- Turns the bevel pinion that drives a robot's tool flange.
- Datum: the outer face of the ball bearing on the pinion's shaft. Distances run outward.
- Shaft: 12 mm across, ending at 11.5 mm, with an M4 thread in its end. Its key is 4 mm wide, stands 1.5 mm proud, and is centred at 5.5 mm.
- The bearing's inner ring is 19.2 mm across at its shoulder. The outer ring round it doesn't turn.
- Belt: HTD 5M, 9 mm wide, centred at 8.5 mm. The ratio needs 48 teeth.
- The belt is endless and slides on sideways from outside, after the pulley is fitted. A separate outer flange then follows, with a boss 19.9 mm across and 2.1 mm long.
- Load: 1.2 N m peak, at about 1,800 rpm.
- 300 a year.

Belt pull is about 1.2 / 0.038 = 32 N, so I turn the pulley from 6061-T6 bar and don't need steel.

The belt arrives from outside, so only the inner flange can be part of the pulley. It stands 3.5 mm above the teeth, and its face falls away slightly so that the belt's edge doesn't scrub. The teeth are 11 mm wide, 1 mm more than the belt on each side.

At the bearing, a 19 mm hub stands 1.5 mm proud. It touches the inner ring alone and keeps the rest of the pulley off the fixed outer ring.

At the other end, a 20 mm recess, 2 mm deep, centres the loose flange by its boss. The recess's floor is at 12 mm, half a millimetre past the shaft's end. The M4 screw therefore presses flange, pulley and bearing ring together instead of bottoming on the shaft. The key carries the torque.

The part in CadQuery (millimetres):

```python
"""J6 pulley. The bearing's outer face lies on z = 81, and z runs outward."""

import math
import cadquery as cq

KEY_PLAY = 0.3
BELT_PITCH = 5
BELT_LAND = 0.57
GROOVE_WIDE, GROOVE_DEEP = 3.1, 2.16

WHEEL_TEETH = 48
PULLEY_Y, PULLEY_BORE, PULLEY_KEY, SHAFT_END_Y = (81, 95), 12, (4, 1.5), 92.5
WHEEL_FLANGE = (3.5, 1.5)  # the inner flange: over the teeth, and thick
WHEEL_CHAMFER = 0.3


def tip_radius(teeth):
    return teeth * BELT_PITCH / math.tau - BELT_LAND


def keyway(bore, key, start, end):
    """A DIN 6885 keyway towards +x."""
    reach = bore / 2 + key[1] + KEY_PLAY
    return (
        cq.Workplane("XY", origin=(0, 0, start))
        .box(reach, key[0], end - start, centered=(False, True, False))
    )


def grooves(teeth, start, end):
    """HTD 5M grooves, the first on +x."""
    return (
        cq.Workplane("XY", origin=(0, 0, start))
        .polarArray(tip_radius(teeth) - GROOVE_DEEP + GROOVE_WIDE, 0, 360, teeth)
        .slot2D(2 * GROOVE_WIDE, GROOVE_WIDE)
        .extrude(end - start)
    )


WHEEL_TEETH_Y, WHEEL_FLOOR, WHEEL_RECESS = PULLEY_Y[0] + 3, SHAFT_END_Y + 0.5, 20
FLANGE_FLARE = 0.5


def wheel(teeth):
    """With its inner flange."""
    tip, (over, thick) = tip_radius(teeth), WHEEL_FLANGE
    flange = [
        (tip + over, WHEEL_TEETH_Y - thick),
        (tip + over, WHEEL_TEETH_Y - FLANGE_FLARE),
        (tip + 0.5, WHEEL_TEETH_Y),
        (tip, WHEEL_TEETH_Y),
    ]
    profile = [
        (PULLEY_BORE / 2, PULLEY_Y[0]),
        (9.5, PULLEY_Y[0]),
        (9.5, WHEEL_TEETH_Y - thick),
        *flange,
        (tip, PULLEY_Y[1]),
        (WHEEL_RECESS / 2, PULLEY_Y[1]),
        (WHEEL_RECESS / 2, WHEEL_FLOOR),
        (PULLEY_BORE / 2, WHEEL_FLOOR),
    ]
    body = cq.Workplane("XZ").polyline(profile).close().revolve(360, (0, 0, 0), (0, 1, 0))

    # both end faces, the flange's inner rim and the bore's mouth in the recess
    body = body.faces("<Z or >Z").edges().chamfer(WHEEL_CHAMFER)
    body = (
        body.edges("%CIRCLE").edges(cq.selectors.RadiusNthSelector(-1))
        .edges("<Z").chamfer(WHEEL_CHAMFER)
    )
    return (
        body.edges("%CIRCLE").edges(cq.selectors.RadiusNthSelector(0))
        .edges(">Z").chamfer(WHEEL_CHAMFER)
    )


result = (
    wheel(WHEEL_TEETH)
    .cut(grooves(WHEEL_TEETH, WHEEL_TEETH_Y, PULLEY_Y[1]))
    .cut(keyway(PULLEY_BORE, PULLEY_KEY, *PULLEY_Y))
)
```
